- At the end of a drone's arm, this part carries the motor above and closes the room of its controller below.
- Datum: where rotor axis and arm tube axis cross; the arm comes from -X.
- Arm tube: carbon, 25 mm outside, ends at X -45. It must not turn.
- Motor: 62 mm base on a face at Z 11; four M3 threads on a 30 mm circle, at 45 degrees; 20 mm pilot, 2 mm long. The turning shaft ends at Z 6.5. Leads come down at X 22.7 in a 9 mm sleeve.
- Cup below: 59.6 mm across, meets this part at Z -15; four M2.5 screws at radius 26 mm, at 45 degrees. Plugs stand up to Z 2 inside it, with loose leads around them.
- Supply leads arrive from the tube in a 12 mm sleeve; above them, at Z 8, a 3 mm lamp at the tube's end shines toward +X.
- 73 N of thrust, 2.2 N m of torque; dew and dust.
- 900 a year.

Loose leads next to a turning shaft are the main danger here. The motor's pilot therefore sits in a blind well, 5.5 mm deep with 1 mm walls. Its floor is 1 mm under the shaft's end, so no lead can touch it.

I mill the part from 6061. The motor stands on a 3 mm deck and is screwed on from below. Under the deck is a 55 mm room, with four lugs tapped M2.5 for the cup. The outside tapers from 62 mm to the cup's 59.6.

The socket grips 33 mm of tube in a 25.05 mm bore with a 2.5 mm wall. Thrust bends it with only 73 x 0.078 = 5.7 N m at its mouth. Two M3 screws pinch a sawn slit, and a 3 mm spring pin clocks the tube. A flared neck leads into the pod. The 12 mm cable port runs through it, and its flat top leaves the lamp's 3.1 mm hole open.

The part in build123d (millimetres):

```python
"""Pod mount."""

import math
from build123d import *

M3_CLEAR = 3.4
CLIP_T = 0.7
TUBE_D = 25
CLAMP_BORE = 25.05
EAR_W, SLIT_W, SLIT_SAW_D = 11, 1.2, 40
DOWEL_D = 3
POD_D, POD_LOW_D, POD_TOP, POD_BOTTOM, POD_ROOM_D, POD_DECK = 62, 59.6, 11, -15, 55, 8
SOCKET_D, SOCKET_MOUTH, SOCKET_SEAT, SOCKET_END, SOCKET_DOWEL_X = 30, -78, -45, -42, -58
SOCKET_SCREWS, SOCKET_SCREW_DROP, SOCKET_EAR_R, SOCKET_FILLET = (-69, -49), 19.5, 4.5, 4.1
NECK_START_R, NECK_END, NECK_TOP = 16.2, (-19, 23), 3.5
PORT_D = 12
PORT_Z = -4.5
LAMP_D, LAMP_Z = 3.1, 8
LUG_CIRCLE_R, LUG_R, LUG_FILLET, LUG_THREAD = 26, 3, 4.2, 7.5
MOTOR_PCD = 30
MOTOR_PILOT_D = 20
LEAD_HOLE_X = 22.7
LEAD_HOLE_D = 9
WELL_PLAY, WELL_WALL = 1, 1  # the pilot is a blind well, which keeps the leads off the turning shaft and its clip
ESC_BOSS_D = 6
BASE_SPIGOT = 9
SHIM_T = 0.2
SHAFT_CLIP_Z = BASE_SPIGOT - SHIM_T - CLIP_T
SHAFT_END = SHAFT_CLIP_Z - 1.6
WELL_FLOOR = SHAFT_END - WELL_PLAY
WELL_BOTTOM = WELL_FLOOR - WELL_WALL
MIN_Z = (Align.CENTER, Align.CENTER, Align.MIN)


def polar(r, angle):
    return r * math.cos(math.radians(angle)), r * math.sin(math.radians(angle))


POD_LUGS = [polar(LUG_CIRCLE_R, a) for a in (45, 135, 225, 315)]
MOTOR_SCREWS = [polar(MOTOR_PCD / 2, a) for a in (45, 135, 225, 315)]


def rounded_outline(corners):
    """A closed outline through (x, y, corner radius)."""
    with BuildSketch(mode=Mode.PRIVATE) as outline:
        with BuildLine():
            Polyline([c[:2] for c in corners], close=True)
        make_face()
        for x, y, radius in corners:
            if radius:
                fillet(outline.vertices().sort_by_distance((x, y, 0))[0], radius)
    return outline.sketch


def half_section(points):
    """The section of a turned piece through (radius, z), in the XZ plane."""
    return Face(Wire.make_polygon([(r, 0, z) for r, z in points]))


def clamp_section(diameter, reach, blend):
    """A ring's outside with the keel for its pinch screws toward -y."""
    with BuildSketch(mode=Mode.PRIVATE) as section:
        Circle(diameter / 2)
        Rectangle(EAR_W, reach, align=(Align.CENTER, Align.MAX))
        fillet(section.vertices().filter_by(lambda v: abs(abs(v.X) - EAR_W / 2) < 0.01 and v.Y > 0.1 - reach), blend)
    return section.sketch


def saw_cut(start, end):
    """What the slitting saw sweeps between two of its centres."""
    with BuildSketch(mode=Mode.PRIVATE) as cut:
        middle = ((start[0] + end[0]) / 2, (start[1] + end[1]) / 2)
        SlotCenterPoint(middle, end, SLIT_SAW_D)
    return cut.sketch


def pod_room_outline(bosses=()):
    """The controller's room, with a lug at each cup screw."""
    with BuildSketch(mode=Mode.PRIVATE) as room:
        Circle(POD_ROOM_D / 2)
        with Locations(POD_LUGS):
            Circle(LUG_R, mode=Mode.SUBTRACT)
        for x, y in bosses:
            SlotCenterPoint((x, y * 1.2), (x, y), ESC_BOSS_D, mode=Mode.SUBTRACT)
        fillet([v for v in room.vertices() if abs(math.hypot(v.X, v.Y) - POD_ROOM_D / 2) < 0.01 and abs(v.Y) > 1], LUG_FILLET if not bosses else 2.5)
    return room.sketch


SLIT_DEPTH = TUBE_D / 2 - 1 + SLIT_SAW_D / 2  # the saw's centre from the tube's axis
SOCKET_SLIT = ((SOCKET_MOUTH - 25, -SLIT_DEPTH), (SOCKET_SEAT - 9, -SLIT_DEPTH))


def socket_ears():
    """Side view of the socket: a round ear at each pinch screw."""
    r, tip = SOCKET_EAR_R, -SOCKET_SCREW_DROP - SOCKET_EAR_R
    ear = lambda x, blend: [(x - r, POD_BOTTOM, 3.3), (x - r, tip, r - 0.1), (x + r, tip, r - 0.1), (x + r, POD_BOTTOM, blend)]
    corners = ear(SOCKET_SCREWS[0], 3.3) + ear(SOCKET_SCREWS[1], 0)
    return rounded_outline([(SOCKET_MOUTH, POD_TOP + 5, 0), (SOCKET_MOUTH, POD_BOTTOM, 0), *corners, (SOCKET_END, POD_BOTTOM, 0), (SOCKET_END, POD_TOP + 5, 0)])


with BuildPart() as mount:
    # the neck flares from the socket into the pod and is flat on top
    with BuildSketch():
        with BuildLine():
            flare = TangentArc((SOCKET_END, NECK_START_R), NECK_END, tangent=(1, 0))
            Polyline(flare @ 1, (NECK_END[0], 0), (SOCKET_END, 0), flare @ 0)
        make_face()
    revolve(axis=Axis.X)
    split(bisect_by=Plane.XY.offset(NECK_TOP), keep=Keep.BOTTOM)
    split(bisect_by=Plane.XY.offset(POD_BOTTOM), keep=Keep.TOP)
    revolve(half_section([(0, POD_BOTTOM), (POD_LOW_D / 2, POD_BOTTOM), (POD_D / 2, 0), (POD_D / 2, POD_TOP), (0, POD_TOP)]), Axis.Z)
    with BuildPart():
        extrude(Plane.YZ.offset(SOCKET_MOUTH) * clamp_section(SOCKET_D, SOCKET_SCREW_DROP + SOCKET_EAR_R + 1, SOCKET_FILLET), amount=SOCKET_END - SOCKET_MOUTH)
        extrude(Plane.XZ * socket_ears(), amount=SOCKET_D, both=True, mode=Mode.INTERSECT)
    extrude(Plane.XY.offset(POD_BOTTOM) * pod_room_outline(), amount=POD_DECK - POD_BOTTOM, dir=(0, 0, 1), mode=Mode.SUBTRACT)
    with Locations((0, 0, WELL_BOTTOM)):
        Cylinder(MOTOR_PILOT_D / 2 + WELL_WALL, POD_DECK - WELL_BOTTOM, align=MIN_Z)
    with Locations((0, 0, WELL_FLOOR)):
        Cylinder(MOTOR_PILOT_D / 2, POD_TOP - WELL_FLOOR, align=MIN_Z, mode=Mode.SUBTRACT)
    with BuildSketch(Plane.XY.offset(POD_DECK)):
        with Locations(MOTOR_SCREWS):
            Circle(M3_CLEAR / 2)
        with Locations((LEAD_HOLE_X, 0)):
            Circle(LEAD_HOLE_D / 2)
    extrude(amount=POD_TOP - POD_DECK, mode=Mode.SUBTRACT)
    with Locations([(x, y, POD_BOTTOM) for x, y in POD_LUGS]):
        Cylinder(1.25, LUG_THREAD, align=MIN_Z, mode=Mode.SUBTRACT)
    for diameter, z, end in ((CLAMP_BORE, 0, SOCKET_SEAT), (PORT_D, PORT_Z, -POD_ROOM_D / 2 + 2), (LAMP_D, LAMP_Z, SOCKET_END)):
        with BuildSketch(Plane.YZ.offset(SOCKET_MOUTH)):
            with Locations((0, z)):
                Circle(diameter / 2)
        extrude(amount=end - SOCKET_MOUTH, mode=Mode.SUBTRACT)
    for diameter, through in ((3, True), (M3_CLEAR, False)):
        with BuildSketch(Plane.XZ):
            with Locations([(x, -SOCKET_SCREW_DROP) for x in SOCKET_SCREWS]):
                Circle(diameter / 2)
        extrude(amount=EAR_W, both=through, mode=Mode.SUBTRACT)
    extrude(Plane.XZ * saw_cut(*SOCKET_SLIT), amount=SLIT_W / 2, both=True, mode=Mode.SUBTRACT)
    with Locations((SOCKET_DOWEL_X, 0, 0)):
        Cylinder(DOWEL_D / 2, SOCKET_D, align=MIN_Z, mode=Mode.SUBTRACT)

result = mount.part
```
